A camera mast stands on this foot, which also has to close the hole in the robot's hood around it. Heights are above the floor. The foot bolts to a 10 mm plate whose top is at 562, with four M6 threads on a 128 mm circle. The hood's 143 mm hole is centred 1 mm ahead of the mast's axis and has its upper face at 567. A 50 mm core tube starts at 568 and is bonded in, and two half-shell covers of 118 mm outside and 112 mm inside diameter start at 596. Leads run down inside the core. People push the mast with 100 N at 1,000, which makes 44 N m at the plate. Paint is wiped off it daily; 20 a year.

Nearly every surface is round about one axis, so the foot is turned from 6061-T6 and then milled for its bolts.

The core stands on a ledge at 568 mm and is held over 33 mm of bore. Below it the hole narrows to 40 mm, which still passes the leads. A lip of 111.4 mm, 6 mm high, centres the two covers.

A 139 mm base passes the hood's hole. The 149 mm brim above it laps the hole's edge by 2 to 4 mm and clears the hood by 0.6 mm, so the mast never bears on the plastic. Its top is flat at 572.9 mm, and from there the neck tapers from 122 to 118 mm, flush with the covers.

The M6 heads stand on that flat top, on 10.9 mm of metal, and an 11 mm flute in the neck makes room for each. With the bolts on a 90.5 mm square, 44 N m pulls 44/(2 × 0.0905) = 243 N on each of two.

A hand wipes the foot daily, so its outer edges are blunt. A flank that fell outward over the bolts at 39° would need pockets, with sharp outer rims of 90 − 39 = 51°; on the flat top the heads need none. The flutes' edges measure arccos((61² + 5.5² − 64²)/(2 × 61 × 5.5)) = 121° at the neck's root and are blunter above. The brim's two edges have 0.3 mm chamfers. The price is four heads that stand 6 mm proud and have to be wiped round.

CAD program (FreeCAD, mm):

```python
"""Mast foot."""

import math
import FreeCAD as App
import Part
from FreeCAD import Vector

CLEAR = {2: 2.4, 2.5: 2.9, 3: 3.4, 4: 4.5, 5: 5.5, 6: 6.6, 8: 9.0}
EDGE_BREAK = 0.3  # chamfer on a cut edge that a hand meets
WALL = 3
TAIL = 448
DECK_Y, DECK_Z, DECK_SLOPE, DECK_END = -200, 524, 5, 290


def deck(y):
    return DECK_Z + (min(y, DECK_END) - DECK_Y) * math.tan(math.radians(DECK_SLOPE))


MAST_STAND_TOP = 562
MAST_R, MAST_FOOT_R, MAST_PCD, MAST_LOW = 59, 74.5, 128, 596
MAST_CORE_R, MAST_CORE_LOW = 25, 568
UP = Vector(0, 0, 1)
DOWN = Vector(0, 0, -1)


def polar(r, angle, z=0.0):
    return Vector(r * math.cos(math.radians(angle)), r * math.sin(math.radians(angle)), z)


def bolt_circle(pcd, count, z=0.0, first=0.0):
    return [polar(pcd / 2, first + 360 * k / count, z) for k in range(count)]


def turn(profile, angle=0.0):
    """Revolves (r, z) corners about the z axis, starting at an angle."""
    points = [polar(r, angle, z) for r, z in profile]
    face = Part.Face(Part.makePolygon(points + points[:1]))
    return face.revolve(Vector(0, 0, 0), UP, 360)


MAST_LIP_R, MAST_PAD = MAST_R - WALL - 0.3, deck(TAIL) + 6


def mast_foot_profile():
    """The brim's top is flat: pockets in a sloping one would have sharp outer rims."""
    low, brim, bore = MAST_STAND_TOP, deck(TAIL) + 0.6, MAST_CORE_R + 0.1
    return [(20, low + 1), (21, low), (MAST_FOOT_R - 5, low), (MAST_FOOT_R - 5, brim), (MAST_FOOT_R - EDGE_BREAK, brim), (MAST_FOOT_R, brim + EDGE_BREAK),
            (MAST_FOOT_R, MAST_PAD - EDGE_BREAK), (MAST_FOOT_R - EDGE_BREAK, MAST_PAD), (MAST_R + 2, MAST_PAD), (MAST_R, MAST_LOW),
            (MAST_LIP_R, MAST_LOW), (MAST_LIP_R, MAST_LOW + 5), (MAST_LIP_R - 1, MAST_LOW + 6), (bore + 1, MAST_LOW + 6), (bore, MAST_LOW + 5), (bore, MAST_CORE_LOW), (20, MAST_CORE_LOW)]


MAST_FOOT_HOLES = bolt_circle(MAST_PCD, 4, MAST_PAD, 45)

# the seam of the turned faces lies at 45 degrees, where a flute takes it out of the neck
part = turn(mast_foot_profile(), 45)
flutes = [Part.makeCylinder(5.5, MAST_LOW - MAST_PAD, at, UP) for at in MAST_FOOT_HOLES]  # flute in the neck, for the bolt's head
part = part.cut(flutes).removeSplitter()
holes = [Part.makeCylinder(CLEAR[6] / 2, MAST_PAD - MAST_STAND_TOP, at, DOWN) for at in MAST_FOOT_HOLES]
part = part.cut(holes).removeSplitter()

result = part
Part.show(result)
```
